While a truck's rear cover is off for service, hands can reach a steering pinion from behind and from below. A guard has to prevent that. One per truck, 300 a year, indoors.

Datum: the steering axis, at the underside of the fixed plate above the gears; x is positive forwards.

- Pinion: axis at x = -86, y = -123, outside diameter 55, from 3 to 27 mm below the datum; its screw ends 34.5 mm below.
- Fixed plate: 12 mm thick, rear edge at x = -146, with two M5 threads in that edge at y = -112 and -74, 6 mm above the datum.
- Turning disc: radius 117 mm, from 30 to 42 mm below.
- Toothed ring on the disc, in mesh with the pinion: outside radius 127.5 mm, from 4 to 30 mm below.
- Fixed stop pin: 18 mm across at x = -132, y = -43, reaching 41 mm below.
- Gaps toward moving parts: at most 5 mm from below.
- It must come off without dismantling the drive.

The guard closes the rear, the underside, the front and both sides with one sheet and four bends; the fixed plate is its lid. I use 2 mm DC01, laser cut, folded and zinc plated. The upright leg lies against the plate's rear edge and takes both screws from behind, where the mechanic stands.

The floor's top face is 38 mm below the datum, 3.5 mm under the pinion's screw. It reaches forward to x = -54, past the pinion's front at x = -58.5. Toward the turning disc it is cut to a radius of 121 mm. The 4 mm gap is too narrow for a finger and still clears the disc.

Across the truck it runs from y = -156 to -62. That covers the pinion, which spans -150 to -95, and stays 10 mm clear of the stop pin. With the front and both sides left open, 38 mm high, it would miss its purpose: a hand from below or behind would get round these edges, and the teeth run together only 7 mm behind the front one. So a wall is folded up along each of the three edges, to 3 mm below the fixed plate. The front one passes the pinion at 2.5 mm, and at the corners the gaps are 3.5 mm.

Near the toothed ring the front wall stops at y = -120 and the side wall at x = -116, and under the ring they end 34 mm below the datum, which leaves 4 mm both ways. A lip as low as that is too short for the press brake's die. The waste above it therefore stays on by small bridges until the walls are folded, and is broken out before plating. The guard comes off with the wheel straight: down 35 mm, and out to the rear.

The part in FreeCAD (millimetres):

```python
"""Gear guard.

The origin lies on the steering axis at ground level; the brief's datum, the fixed plate's underside, is at z = 304.
"""

import math

import FreeCAD as App
import Part
from FreeCAD import Vector

SKIN = 2
GEARBOX_TOP = 262
TURNTABLE_T = 12
TURNTABLE_R = 117
RING_Z = GEARBOX_TOP + TURNTABLE_T
PLATE_Z, PLATE_T = RING_Z + 30, 12
PLATE_TOP = PLATE_Z + PLATE_T
PLATE_HALF = 146
GUARD_Y = (-156, -62)
GUARD_Z = 264
GUARD_FRONT = -54
WALL_Z = PLATE_Z - 3  # top of the front and side walls
NOTCH = (-116, -120, PLATE_Z - 34)  # where the walls stop beside the toothed ring, and their height under it
CORNER = 2 * SKIN + 0.5  # the walls end this far from each corner, so that their bends stay apart
GUARD_SCREW_Y = (-112, -74)
FORE = Vector(1, 0, 0)
CLEAR = {3: 3.4, 4: 4.5, 5: 5.5, 6: 6.6, 8: 9, 10: 11, 12: 13.5, 20: 21}


def bent_line(left, right, bottom, left_top, right_top, radius):
    """The edges of a U with rounded corners, from its left top to its right top."""
    k = radius * (1 - math.sqrt(0.5))
    a = Vector(left, left_top, 0)
    b = Vector(left, bottom + radius, 0)
    c = Vector(left + radius, bottom, 0)
    d = Vector(right - radius, bottom, 0)
    e = Vector(right, bottom + radius, 0)
    f = Vector(right, right_top, 0)
    return [
        Part.LineSegment(a, b).toShape(),
        Part.Arc(b, Vector(left + k, bottom + k, 0), c).toShape(),
        Part.LineSegment(c, d).toShape(),
        Part.Arc(d, Vector(right - k, bottom + k, 0), e).toShape(),
        Part.LineSegment(e, f).toShape(),
    ]


def strip(left, right, left_top, right_top, length):
    """A sheet bent to a U, its section in XY: the sizes are outer ones, the bends have an inside radius of SKIN."""
    outer = bent_line(left, right, GUARD_Z, left_top, right_top, 2 * SKIN)
    inner = bent_line(left + SKIN, right - SKIN, GUARD_Z + SKIN, left_top, right_top, SKIN)
    right_end = Part.LineSegment(Vector(right, right_top, 0), Vector(right - SKIN, right_top, 0)).toShape()
    left_end = Part.LineSegment(Vector(left + SKIN, left_top, 0), Vector(left, left_top, 0)).toShape()
    section = Part.Face(Part.Wire(outer + [right_end] + inner[::-1] + [left_end]))
    return section.extrude(Vector(0, 0, length))


def make_gear_guard():
    """It keeps hands from the mesh of the pinion while the rear cover is off: a box that the fixed plate closes."""
    rear, (near, far) = -PLATE_HALF - SKIN, GUARD_Y

    # rear wall, floor and front wall
    lengthwise = strip(rear, GUARD_FRONT, PLATE_TOP, WALL_Z, far - near - 2 * CORNER)
    lengthwise.Placement = App.Placement(Vector(0, far - CORNER, 0), App.Rotation(Vector(1, 0, 0), 90))

    # side walls and floor
    crosswise = strip(near, far, WALL_Z, WALL_Z, GUARD_FRONT - rear - 2 * CORNER)
    crosswise.Placement = App.Placement(Vector(rear + CORNER, 0, 0), App.Rotation(Vector(1, 1, 1), 120))

    guard = lengthwise.fuse(crosswise).removeSplitter()

    # room for the toothed ring
    guard = guard.cut(Part.makeBox(-NOTCH[0], -NOTCH[1], PLATE_Z - NOTCH[2], Vector(*NOTCH)))
    guard = guard.cut(Part.makeCylinder(TURNTABLE_R + 4, PLATE_Z - GUARD_Z, Vector(0, 0, GUARD_Z)))

    for y in GUARD_SCREW_Y:
        guard = guard.cut(Part.makeCylinder(CLEAR[5] / 2, SKIN, Vector(rear, y, PLATE_Z + PLATE_T / 2), FORE))
    return guard.removeSplitter()


result = make_gear_guard()
Part.show(result)
```
